A gearmotor raises a camera arm through one pair of spur gears. Needed: the small gear, with its shaft.

Distances are from the outer face of its main bearing; outward is positive.
- Bearing 6901 (12 × 24 × 6), from −6 to 0.
- Lip seal for a 14 mm shaft, from 1 to 5. Water and grit are outside it.
- Mating gear: module 1, 76 teeth, from 5.5 to 13.5, with its axis 46.5 mm away.
- Outer support: a polymer bush of 10 mm bore, from 14.7 to 19.7.
- The motor's output is a hexagon, 7 mm across flats. It comes from the inside and reaches from −9 to +3.
- Torque: a slip clutch limits it to 9.5 N m. Motion is slow and intermittent.
- The seal must go on without damage to its lip.
- 40 a year.

The centre distance leaves 17 teeth, about the fewest that a standard 20 degree tooth allows without undercut. At 9.5 N m the tooth force is 9.5/0.0085 = 1,118 N. Over the 7.8 mm on which the teeth meet, the root stress is 1,118/(7.8 × 0.30) = about 480 MPa. This asks for hardened steel, and the water for a stainless one: 420.

Gear and shaft are one piece, for there is no room for a keyed bore inside a 14.5 mm root circle. The seal's land is 14 mm, just under the root, so the hob runs out over it freely. A cone leads from the land down to 13 mm, so that the lip slides on without being cut.

The 12 mm bearing seat has a hexagonal socket 12 mm deep in its end, with 1.9 mm of wall at the corners. The teeth are 8.8 mm wide: they start 0.7 mm clear of the seal and reach 1 mm past the mating gear. A 10 mm stub, 5 mm long, runs in the outer bush.

The part in FreeCAD (millimetres):

```python
"""Lift pinion."""

import math

import FreeCAD as App
import Part
from FreeCAD import Vector

PIN_D = 10
PIN_PLAY = 0.04
LIFT_MODULE = 1
LIFT_TEETH = (17, 76)
LIFT_BEARING_X = -30.5
LIFT_TEETH_X = (-45, -36.2)
LIFT_STUB = 5
LIFT_HEX = 7
LIFT_MOTOR_X = -20
Z = Vector(0, 0, 1)


def polar(r, angle):
    return Vector(r * math.cos(math.radians(angle)), r * math.sin(math.radians(angle)), 0)


def section(*corners):
    """The half section of a turned piece, through (r, z) or (r, z, chamfer)."""
    points = []
    for before, corner, after in zip(corners[-1:] + corners, corners, corners[1:] + corners[:1]):
        at = Vector(corner[0], 0, corner[1])
        if len(corner) > 2:
            points += [at + (Vector(n[0], 0, n[1]) - at).normalize() * corner[2] for n in (before, after)]
        else:
            points.append(at)
    return Part.Face(Part.makePolygon(points + points[:1]))


def drilled(point, way, d, depth):
    """Blind, ending in the drill's point."""
    return [Part.makeCylinder(d / 2, depth, point, way),
            Part.makeCone(d / 2, 0, 0.3 * d, point + way * depth, way)]


def tooth_half_angle(module, teeth, r, backlash, shift=0.0):
    """Half the angle of a 20 degree involute tooth at radius r."""
    involute, pressure, pitch_r = (lambda a: math.tan(a) - a), math.radians(20), module * teeth / 2
    thick = module * (math.pi / 2 + 2 * shift * math.tan(pressure)) - backlash
    return math.degrees(thick / 2 / pitch_r + involute(pressure)
                        - involute(math.acos(min(pitch_r * math.cos(pressure) / r, 1))))


def backlash_of(module):
    return 0.08 * module


def spur(module, teeth):
    """The outline of a spur gear, with a tooth on +x."""
    pitch_r, edges = module * teeth / 2, []
    root, tip = pitch_r - 1.25 * module, pitch_r + module
    flank = [(r, tooth_half_angle(module, teeth, r, backlash_of(module))) for r in (root, pitch_r, tip)]
    for k in range(teeth):
        up, down = ([polar(r, 360 * k / teeth + side * a) for r, a in flank] for side in (-1, 1))
        edges += [Part.Arc(*up).toShape(),
                  Part.LineSegment(up[2], down[2]).toShape(),
                  Part.Arc(*down[::-1]).toShape(),
                  Part.LineSegment(down[0], polar(root, 360 * (k + 1) / teeth - flank[0][1])).toShape()]
    return Part.Face(Part.Wire(edges))


LIFT_SHAFT_END, LIFT_LAND_X = LIFT_MOTOR_X - 2, LIFT_BEARING_X - 2.5


def make_lift_pinion():
    """Cut on its shaft, which runs in a bearing and in the outer bush and takes the gearmotor's hexagon; the main bearing's outer face is at z = -30.5, and outward is -z"""
    (tip, heel), stub = LIFT_TEETH_X, (PIN_D - PIN_PLAY) / 2
    gear = spur(LIFT_MODULE, LIFT_TEETH[0]).translated(Z * tip).extrude(Z * (heel - tip))
    shaft = section((0, tip - LIFT_STUB), (stub, tip - LIFT_STUB, 0.5), (stub, tip), (7, tip), (7, LIFT_LAND_X),
                    (6.5, LIFT_BEARING_X), (6.005, LIFT_BEARING_X), (6.005, LIFT_SHAFT_END, 0.4),
                    (0, LIFT_SHAFT_END)).revolve(Vector(0, 0, 0), Z, 360)
    pinion = gear.fuse(shaft).removeSplitter()

    end = Z * LIFT_SHAFT_END
    for tool in drilled(end, Z * -1, LIFT_HEX, 13.5):
        pinion = pinion.cut(tool)
    corner_r = (LIFT_HEX / 2 + 0.025) / math.cos(math.radians(30))
    hexagon = Part.Face(Part.makePolygon([end + polar(corner_r, 60 * (i % 6)) for i in range(7)]))
    return pinion.cut(hexagon.extrude(Z * -12)).removeSplitter()


result = make_lift_pinion()
Part.show(result)
```
